A harvesting hand cuts strawberry stems by pressing a blade against a backing on the opposite finger. Design the backing.

1. Distances are from the line where the fingers' pads meet, and heights from the finger's top face.
2. The finger's tip lies 2 to 9 mm off the line over its last 16 mm; behind that its outer side slants away, to 11 mm off at 20 mm from the end. It has M2.5 threads 5.5 mm off the line, 4 and 16 mm from its end.
3. The blade is hardened steel with an edge 20 mm long. Fully shut, the edge stands 1 mm past the line, on this finger's side, at a height of 1.5 mm. The pads then just touch, and closing further squeezes them. Each is silicone of 30 Shore A, 18 x 6 mm and 2 mm thick.
4. It presses with 45 N, or 130 N if the drive stalls.
5. The edge must stay sharp. Juice, daily wiping, contact with food.
6. A farm hand can swap it without taking the hand apart. Ten a year, and spares.

The backing has to give way before the blade does, so it is plastic. Acetal is tough, takes up little water and wipes clean. The sheet must be of a grade approved for contact with food. It is laser-cut from 3 mm sheet, so spares cost little.

Its cutting face lies 1 mm off the line, exactly where the edge ends its stroke. At 3 mm thick, its middle is level with the edge at 1.5 mm, so the blade can't slip over or under.

It is 20 mm long, to back the whole edge. A stall then presses with 130 / 20 = 6.5 N per mm.

The part is 9 mm wide. Its two 2.9 mm holes match the finger's threads and leave 3 mm of plastic between hole and cutting face. Little of that can be worn away, since the edge follows a groove only by squeezing the pads. At about 1.9 MPa for silicone bonded to both fingers, they take 1.9 x 18 x 6 / 4 = 51 N per mm, so a groove of 0.3 mm costs 15 of the 45 N. Then the part is turned end for end: the holes lie in its middle, so its back becomes a fresh cutting face. Once both are worn, it is changed. The screws go in from above, so changing it takes one key.

The model, in CadQuery:

```python
"""Anvil."""

import cadquery as cq

CLEAR = {2: 2.4, 2.5: 2.9, 3: 3.4, 4: 4.5, 5: 5.5, 6: 6.6, 8: 9}
FINGER_TIP = 106
FINGER_W = 7
PAD_T = 2
PAD_L = 20
BLADE_EDGE = -1
BLADE_SCREWS = [(FINGER_TIP - 4, PAD_T + FINGER_W / 2), (FINGER_TIP - 16, PAD_T + FINGER_W / 2)]
ANVIL_T = 3

result = (
    cq.Workplane("XY")
    .moveTo(FINGER_TIP - PAD_L, -PAD_T - FINGER_W - 1)
    .lineTo(FINGER_TIP, -PAD_T - FINGER_W - 1)
    .lineTo(FINGER_TIP, BLADE_EDGE)
    .lineTo(FINGER_TIP - PAD_L, BLADE_EDGE)
    .close()
    .extrude(ANVIL_T)
    .cut(
        cq.Workplane("XY")
        .pushPoints([(u, -v) for u, v in BLADE_SCREWS])
        .circle(CLEAR[2.5] / 2)
        .extrude(ANVIL_T)
    )
)
```
